On each pivot pin of a robot's levelling rods, the inner rings of two ball bearings are clamped towards a fixed lug, and something must keep them 6 mm off its face. The pin is 20 mm in diameter, the inner ring's side face reaches out to 27 mm, and round it swings the rod's lip with a 36 mm bore. An M8 screw clamps the stack with about 15 kN. With four pivots an arm, 1,600 are needed a year.

A plain ring does this. Its length of 6 mm sets the running gap between rod and lug, so both ends are faced.

The outside diameter is the real choice. It must bear on the inner ring only, so it stays below 27 mm: I take 26 mm, which also leaves 5 mm all round to the swinging lip. The bore is 20.2 mm, so the ring slips over the pin and never fights the bearings for its centre. That leaves 210 mm² of end face, and 15,000 / 210 = 71 MPa under the clamp. C45 takes this without settling, so the screw keeps its tension. It is turned and parted from bar.

The part in CadQuery (millimetres):

```python
"""Rod spacer."""

import cadquery as cq

EYE_GAP = 2
EYE_LIP = 4
ROD_BEARING = (20, 42, 12)
PIN_HEAD = (26, 3)

bore, od, long = ROD_BEARING[0] + 0.2, PIN_HEAD[0], EYE_LIP + EYE_GAP

result = cq.Workplane("XY").circle(od / 2).circle(bore / 2).extrude(long)
```
